Between a robot's stem and its vacuum gripper we need a joining piece that also carries the valve. It rides at the end of a long arm, so every gram counts.

Datum: the middle of the gripper's flat top, x along the gripper. The gripper has M5 threads, 8.5 deep, at x = ±42 and ±78, y = ±27, for M5x16 screws. The stem's block is 60 square and stands 12 mm above the datum. Four M6 screws on a 44 square come down out of it by 10 mm. The valve, 52 x 36, stands beside it, centred on x = 60, with M4 screws at (52, 12) and (78, -12). Tipping a full carton loads the joint with about 60 N m. Make it for 500 a year.

The 12 mm height gives the M6 screws 10 mm of thread, so a plain plate of 6061 flat bar, 176 x 70, joins everything. It is milled.

The load is small for the screws. Across the two M5 rows, 54 apart, 60 N m makes 1.1 kN, or 280 N a screw. Seats 3 mm deep leave 9 mm under the M5 heads, so an M5x16 goes 7 mm into the gripper and doesn't touch the bottom.

Weight comes off from below, where the gripper hides it: a pocket of 128 x 30, 9 deep, saves about 90 g and leaves a 3 mm skin. It stays 4 mm clear of the M6 threads. Its middle lies at x = -19 and not at the centre, because the valve's threads need solid metal from x = 50 on.

The model, in build123d:

```python
"""Adapter plate."""

from types import SimpleNamespace as Sizes
from build123d import *

LEAD = 0.5  # how far a hole's cutter stands out above the face
G18, G12 = 9.73, 20.96  # G1/8 and G1/2, ISO 228
PITCH = {2: 0.4, 3: 0.5, 4: 0.7, 5: 0.8, 6: 1, 8: 1.25, G18: 0.907, 10: 1.5, 12: 1.75, G12: 1.814}
CLEAR = {2: 2.4, 3: 3.4, 4: 4.5, 5: 5.5, 6: 6.6, 8: 9, 10: 11, 12: 13.5}
BLOCK_BOLTS = 44
ADAPTER, ADAPTER_ROW = (176, 70, 12), 27
ADAPTER_BOLTS = [(x, side * ADAPTER_ROW) for x in (-78, -42, 42, 78) for side in (-1, 1)]
POCKET, POCKET_X, POCKET_CORNER = (128, 30, 9), -19, 7  # lightens the adapter from below
VALVE_X = 60
VALVE_BOLTS = [(-8, 12), (18, -12)]
UP = (Align.CENTER, Align.CENTER, Align.MIN)
DOWN = (Align.CENTER, Align.CENTER, Align.MAX)


def square_of(a, b, z):
    return [Pos(x * a / 2, y * b / 2, z) for x, y in ((1, 1), (-1, 1), (-1, -1), (1, -1))]


def plain(at, d, depth, through=True, sink=0, seat=None, ream=False):
    """Drilled holes; sink is a countersink's diameter, seat a counterbore's diameter and depth."""
    return Sizes(at=at, d=d, depth=depth, through=through, sink=sink, seat=seat, ream=ream, tap=0)


def tapped(at, d, depth, through=False, pitch=None, seat=None):
    pitch = pitch or PITCH[d]
    holes = plain(at, round((d - pitch) * 20) / 20, depth if through else depth + 2 * pitch, through, seat=seat)
    holes.tap, holes.tap_depth, holes.pitch = d, depth, pitch
    return holes


def drill(*patterns):
    for h in patterns:
        steps = [h.seat] * bool(h.seat) + [(h.tap, h.tap_depth) for _ in range(bool(h.tap))]
        if not (h.tap and h.through):
            steps.append((h.d, h.depth))
        with BuildPart(mode=Mode.PRIVATE) as cutter:
            for d, depth in steps:
                with Locations((0, 0, -depth)):
                    Cylinder(d / 2, depth + LEAD, align=UP)
            if h.sink:
                with Locations((0, 0, LEAD)):
                    Cone(0, h.sink / 2 + LEAD, h.sink / 2 + LEAD, align=DOWN)
        with Locations(*h.at):
            add(cutter.part, mode=Mode.SUBTRACT)


def adapter_holes():
    top = ADAPTER[2]
    return (plain([Pos(x, y, top) for x, y in ADAPTER_BOLTS], CLEAR[5], top, seat=(10, 3)), tapped(square_of(BLOCK_BOLTS, BLOCK_BOLTS, top), 6, top, through=True),
            tapped([Pos(VALVE_X + x, y, top) for x, y in VALVE_BOLTS], 4, top, through=True))


def adapter_pocket():
    with BuildSketch() as pocket:
        with Locations((POCKET_X, 0)):
            RectangleRounded(*POCKET[:2], POCKET_CORNER)
    return pocket.sketch


with BuildPart() as part:
    with BuildSketch():
        RectangleRounded(*ADAPTER[:2], 6)
    extrude(amount=ADAPTER[2])
    extrude(adapter_pocket(), POCKET[2], mode=Mode.SUBTRACT)
    drill(*adapter_holes())

result = part.part
```
